This is the lower half of a QSFP+ plug's shell, meeting its cover at z 5.25 (x runs back from the tip, z up from the inserted body's underside); 200,000 a year, for dry air. The inserted body is 18.35 mm wide and 52.4 long, the cage's tab stops at x 4.2, and its side flaps, sunk 0.85 mm, catch at x 33.8 against a 125 N cable pull, which arrives through a 7.8 mm ferrule ending at x 63 round a 6.8 mm shield in the seam. It also holds a 1 mm card with edge notches at x 14.35 to 16.65, a boot flange 10.4 x 8.4 mm at x 68.4 to 69.9, two 2 mm springs at y ±5.7 from x 57 to 65.5, and a 0.5 mm strip slider with 5.3 mm high arms and 2.8 mm tips, centred at z 4.25, that moves back 1.9 mm. At rest the slider's two fingers reach down at x 56.5 to 57 to push on the springs, and its bridge crosses under the shell behind x 67.1, at z -2.9 to -2.4.

Saddle, shoulders, ribs and spring troughs in one piece call for a casting: hot-chamber zinc, nickel plated so that the halves make contact. Side recesses 1.45 mm deep take the flap, the strip and 0.1 mm of play. They open to the seam and the die parts at their lower ledge, z 1.4, so no slides are needed.

The recess ends in a square shoulder at x 33.8, with a pocket through it for the slider's tip. A bevel 0.35 mm deep lets a lifted flap ride off. The ferrule bears on a 2 mm long saddle; 125 N on its 11.5 mm² ring is 11 MPa, shared with the cover.

Ribs 0.9 mm high enter the card's notches. The spring troughs are 2.2 mm wide and deep, so the springs lie wholly below the seam, and their front walls stop the slider. A lip 0.8 mm high locates the cover. Four holes take 1.5 mm rivets, and the thick rear flanks are cored from below.

CAD program (CadQuery, mm):

```python
"""Base."""

import cadquery as cq

WIDTH, HEIGHT, INSERTED = 18.35, 8.5, 52.4
STOP_X, STOP_W = 4.2, 11  # hard stop under the long lip
LATCH_X = STOP_X + 29.6  # shoulders for the cage's flaps
CARD_W = 16.4
CARD_T = 1
SEAM = HEIGHT - 2.25 - CARD_T  # the card lies on the seam, and the cable's axis in it
LENGTH, NOSE_X = 71.4, 7.3
BLOCK_BOTTOM = -3
BLOCK_END = 66.8
BLOCK_BEVEL = 2.3
BLOCK_R = 2
LOW_LEDGE, HIGH_LEDGE = 1.4, 7.1  # edges of the side recesses; each die parts at its ledge
LONG_LIP_T, EAR_L, EAR_W, RELIEF_END = 1, 2.3, 1.1, 21.1
MARK_X, MARK_Y, MARK_D = 3, 6.3, 2.4  # ejector marks
SHALLOW = 0.15
RECESS, TIP_POCKET_X = 1.45, 30.5
RUN_OFF, RUN_OFF_L = 0.35, 0.7  # bevel on each shoulder, which a lifted flap rides over
EDGE_R, CORNER_R, PLAY = 0.3, 0.5, 0.1
DRAFT, CORE_DRAFT = 0.5, 3
WALL = 1
END_WALL = 1.5
ROOM_W, FAN_ROOM_W, THROAT_W = 14, 13.6, 7.8
THROAT_X, SADDLE, CORING = 53.4, (63, 65), (56, 64.5)
RIB = (14.5, 16.5)
RIB_W = 1.1
BOSS_D, BOSS_FOOT_D = 3, 4.2
LAP, LAP_T, LAP_H, LAP_PLAY = (19.7, 29.8), 0.7, 0.8, 0.05  # the base's lip inside the cover locates it and closes the seam
NOSE_RIVET, REAR_RIVET = (9.3, 7.2), (67, 6)
RIVET_D = 1.5
SEAT_D = 2.7
TAIL_H = 0.3
SHEET = 0.5
BEND_R = 0.5
SLIDE_PLAY = 0.2
TIP_H = 2.8
ARM_Z = (LOW_LEDGE + HIGH_LEDGE) / 2
LUG = (54.3, 56)
FINGER_X = LUG[1] + BEND_R + SHEET / 2
SPRING_D = 2
POCKET_W = SPRING_D + 2 * PLAY
SPRING_X = FINGER_X + SHEET / 2
SPRING_Y = 5.7
SPRING_L = 8.5
NECK_D, COLLAR_W, COLLAR_L = 8.4, 10.4, 1.5
JACKET_X = 58
SADDLE_D, FERRULE_D = 6.8, 7.8  # the ferrule bears on the saddle's face and takes the cable's pull
COMB = (27.2, 29.8)


def plan(x0, x1, width, z, r=0, y=0):
    """A rectangle at height z on the centre line, or a pair of them at +y and -y."""
    sketch = cq.Sketch().rect(x1 - x0, width)
    if r:
        sketch = sketch.vertices().fillet(r)
    centres = [((x0 + x1) / 2, side) for side in sorted({y, -y})]
    return cq.Workplane(origin=(0, 0, z)).pushPoints(centres).placeSketch(sketch)


def spots(x, y, d, z):
    """A pair of circles at height z."""
    return cq.Workplane(origin=(0, 0, z)).pushPoints([(x, y), (x, -y)]).circle(d / 2)


def disc(x, d, z=SEAM):
    """A circle round the cable's axis."""
    return cq.Workplane("YZ", origin=(x, 0, z)).circle(d / 2)


def room(x0, x1, width, z):
    """A cored hollow to height z, from the top of the base's lip, clear of the nose rivets' bosses."""
    rim = SEAM + LAP_H
    return (
        plan(x0, x1, width, rim, 2 * CORNER_R)
        .extrude(z - rim, taper=CORE_DRAFT)
        .faces("<Z")
        .edges()
        .fillet(CORNER_R)
        .cut(spots(*NOSE_RIVET, BOSS_D, rim).extrude(z - rim, taper=-CORE_DRAFT))
        .cut(spots(*NOSE_RIVET, BOSS_FOOT_D, z).extrude(WALL, taper=45))
    )


def passages():
    """Round the cable: room for the ferrule, saddle for the band, pocket and neck for the boot."""
    collar_end = LENGTH - END_WALL + PLAY
    collar = (
        cq.Workplane("YZ", origin=(collar_end, 0, SEAM))
        .slot2D(COLLAR_W + 2 * PLAY, NECK_D)
        .extrude(-COLLAR_L - 2 * PLAY)
    )
    return (
        disc(SADDLE[0], FERRULE_D + 2 * PLAY)
        .extrude(JACKET_X - SADDLE[0])
        .union(disc(SADDLE[0], SADDLE_D).extrude(SADDLE[1] - SADDLE[0]))
        .union(disc(SADDLE[1], FERRULE_D).extrude(collar_end - SADDLE[1]))
        .union(collar)
        .union(disc(LENGTH, NECK_D).extrude(-END_WALL))
    )


def track_relief(z, way):
    """The nose wall stands clear of all the card's tracks; only the card's bare edges are held."""
    return (
        plan(NOSE_X, NOSE_X + 2 * WALL, ROOM_W, z)
        .extrude(way * SHALLOW)
        .cut(spots(*NOSE_RIVET, BOSS_D, z).extrude(way * SHALLOW))
    )


def side_recesses(ledge):
    """Room for the slider's arms and their tips, from a ledge to the seam."""
    tip_z = ARM_Z - (TIP_H / 2 + SLIDE_PLAY)
    return (
        cq.Workplane(origin=(LATCH_X, WIDTH / 2, SEAM))
        .polyline([(-2 * RUN_OFF_L, RUN_OFF), (RUN_OFF_L, -2 * RUN_OFF), (RUN_OFF_L, RUN_OFF)])
        .close()
        .extrude(ledge - SEAM, taper=DRAFT)
        .mirror("XZ", (0, 0, 0), union=True)
        .union(plan(LATCH_X, LENGTH + 1, 2 * RECESS, SEAM, y=WIDTH / 2).extrude(ledge - SEAM, taper=DRAFT))
        .union(plan(TIP_POCKET_X, LATCH_X + 1, 2 * RECESS, SEAM, y=WIDTH / 2).extrude(tip_z - SEAM, taper=DRAFT))
    )


lip_top = LOW_LEDGE + LONG_LIP_T

# body, long lip and rear block
under_block = (
    cq.Workplane("XZ")
    .polyline([
        (0, 0),
        (0, BLOCK_BOTTOM),
        (INSERTED + BLOCK_BEVEL, BLOCK_BOTTOM),
        (INSERTED, BLOCK_BOTTOM + BLOCK_BEVEL),
        (INSERTED, 0),
    ])
    .close()
    .extrude(WIDTH, both=True)
)
base = (
    plan(NOSE_X, LENGTH, WIDTH, LOW_LEDGE)
    .extrude(SEAM - LOW_LEDGE, taper=DRAFT)
    .union(plan(0, NOSE_X + 1, WIDTH, LOW_LEDGE).extrude(LONG_LIP_T, taper=DRAFT))
    .union(plan(RELIEF_END, BLOCK_END, WIDTH, LOW_LEDGE).extrude(BLOCK_BOTTOM - LOW_LEDGE, taper=DRAFT))
    .cut(under_block)
)
base = base.faces("<Z").edges("<X").fillet(BLOCK_R)
base = base.edges("|X").filter(lambda edge: edge.Center().z < PLAY).fillet(EDGE_R)

# ears, the pad whose end is the hard stop, and the floor over the slider's bridge
base = (
    base.union(plan(0, EAR_L, EAR_W, LOW_LEDGE, y=(WIDTH - EAR_W) / 2).extrude(-LOW_LEDGE, taper=DRAFT))
    .union(plan(STOP_X, RELIEF_END + 1, STOP_W, LOW_LEDGE).extrude(-LOW_LEDGE))
    .union(plan(BLOCK_END - 1, LENGTH, WIDTH - 2 * RECESS, LOW_LEDGE).extrude(-LOW_LEDGE))
)
base = (
    base.edges("|Y")
    .edges(cq.selectors.NearestToPointSelector((BLOCK_END, 0, 0)))
    .fillet(CORNER_R)
    .cut(spots(MARK_X, MARK_Y, MARK_D, lip_top).extrude(-SHALLOW))
    .cut(side_recesses(LOW_LEDGE))
)

# the lip, and hollows for card, pairs and boot
for end, width, r in (
    (LAP[1], ROOM_W + 2 * LAP_T, EDGE_R),
    (THROAT_X, FAN_ROOM_W, 2 * CORNER_R),
    (JACKET_X, THROAT_W, EDGE_R),
):
    base = base.union(
        plan(LAP[0] + LAP_PLAY, end - LAP_PLAY, width - 2 * LAP_PLAY, SEAM, r).extrude(LAP_H, taper=CORE_DRAFT)
    )
base = (
    base.cut(room(NOSE_X + WALL, COMB[0], ROOM_W, lip_top))
    .cut(room(RELIEF_END + 2 * WALL, THROAT_X - LAP_T, FAN_ROOM_W - 2 * LAP_T, WALL))
    .cut(room(THROAT_X - 3 * WALL, JACKET_X + 2 * WALL, THROAT_W - 2 * LAP_T, WALL))
    .cut(room(THROAT_X + 2 * WALL, SADDLE[0] - CORNER_R, THROAT_W - 2 * LAP_T, BLOCK_BOTTOM + END_WALL))
    .cut(passages())
    .cut(track_relief(SEAM, -1))
)

# card ribs, and spring troughs whose front end stops the slider
base = base.union(plan(*RIB, RIB_W, SEAM, EDGE_R, (CARD_W - RIB_W) / 2).extrude(CARD_T - PLAY))
troughs = (
    cq.Workplane("YZ", origin=(SPRING_X - SHEET, 0, SEAM))
    .pushPoints([(SPRING_Y, 0), (-SPRING_Y, 0)])
    .placeSketch(cq.Sketch().rect(POCKET_W, 2 * POCKET_W).vertices().fillet(EDGE_R))
    .extrude(SHEET + SPRING_L)
)
base = base.cut(troughs)

# the block's thick flanks are cored from below
base = base.cut(
    plan(*CORING, POCKET_W, BLOCK_BOTTOM, CORNER_R, REAR_RIVET[1]).extrude(LOW_LEDGE - BLOCK_BOTTOM, taper=CORE_DRAFT)
)

# rivet holes, and room for the tails
for rivet, seat in (NOSE_RIVET, LOW_LEDGE + TAIL_H), (REAR_RIVET, 0):
    base = (
        base.cut(spots(*rivet, RIVET_D + PLAY, LOW_LEDGE).extrude(HEIGHT, taper=-DRAFT))
        .cut(spots(*rivet, RIVET_D + PLAY, LOW_LEDGE).extrude(-HEIGHT))
        .cut(spots(*rivet, SEAT_D, seat).extrude(BLOCK_BOTTOM))
    )

result = base
```
